The left wall of a furnace base has a service opening to live switchgear, in the very place where a hand grip is needed. This cover closes the opening and holds the grip.

Datum: centre of the opening, on the wall's outer face.
- Opening 260 wide, 120 high; four M4 threads around it on 282 × 110.
- The wall is free for 165 mm to each side and 88 mm up and down.
- Grip: centred 36 mm above the datum. Its pan is 96 × 42 and reaches 20 mm behind the face plate; two M4 studs stand 109 apart.
- Switchgear begins 30 mm behind the wall's outer face.
- Two people may lift the 100 kg furnace over a sill by its two grips: 100 × 9.81 / 2 = 490 N upward on this one.
- Removable only with a tool, and earthed through its screws.
- Indoor use; 60 a year.

A flat plate is enough here, because the grip pulls mostly along the sheet and not out of it. I cut it by laser from 1.5 mm DC01 and powder-coat it; there is no bend.

At 300 × 150 mm it laps the opening by 20 mm at the ends and 15 mm above and below. The four 4.5 mm screw holes lie beyond the opening's ends, 9 mm from the plate's edge. If they share the lift evenly, the sheet bears 490 / (4 × 4 × 1.5) = 20 MPa at each screw, which is low for this steel.

The grip's cut-out is 97 × 43 mm, half a millimetre clear all round, and leaves a 17.5 mm strip above it. With the plate on the wall, the pan ends 18.5 mm behind the wall's face, 11.5 mm short of the switchgear.

Powder insulates, so the screws need toothed washers that bite through it to earth the plate.

The model, in CadQuery:

```python
"""Side hatch. It carries the left grip"""

import cadquery as cq

BASE_T = 1.5
CLEAR = {3: 3.4, 4: 4.5, 5: 5.5, 6: 6.6}
GRIP_Z = 225
GRIP_CUT, GRIP_STUDS = (97, 43), 109
SIDE_HATCH = (300, 150)
SIDE_HATCH_SCREWS = (282, 110)
REAR_Z = 189


def grip_holes(at):
    """The cut-out for a grip's pan, and its two studs."""
    pan = (
        cq.Workplane("XY")
        .box(*GRIP_CUT, BASE_T, centered=(True, True, False))
        .edges("|Z")
        .fillet(2)
    )
    studs = (
        cq.Workplane("XY")
        .pushPoints([(-GRIP_STUDS / 2, 0), (GRIP_STUDS / 2, 0)])
        .circle(CLEAR[4] / 2)
        .extrude(BASE_T)
    )
    return pan.union(studs).translate((*at, 0))


hatch = (
    cq.Workplane("XY")
    .box(*SIDE_HATCH, BASE_T, centered=(True, True, False))
    .edges("|Z")
    .fillet(4)
    .cut(grip_holes((0, GRIP_Z - REAR_Z)))
    .faces(">Z")
    .workplane(origin=(0, 0, BASE_T))
    .rarray(*SIDE_HATCH_SCREWS, 2, 2)
    .hole(CLEAR[4])
)

result = hatch
```
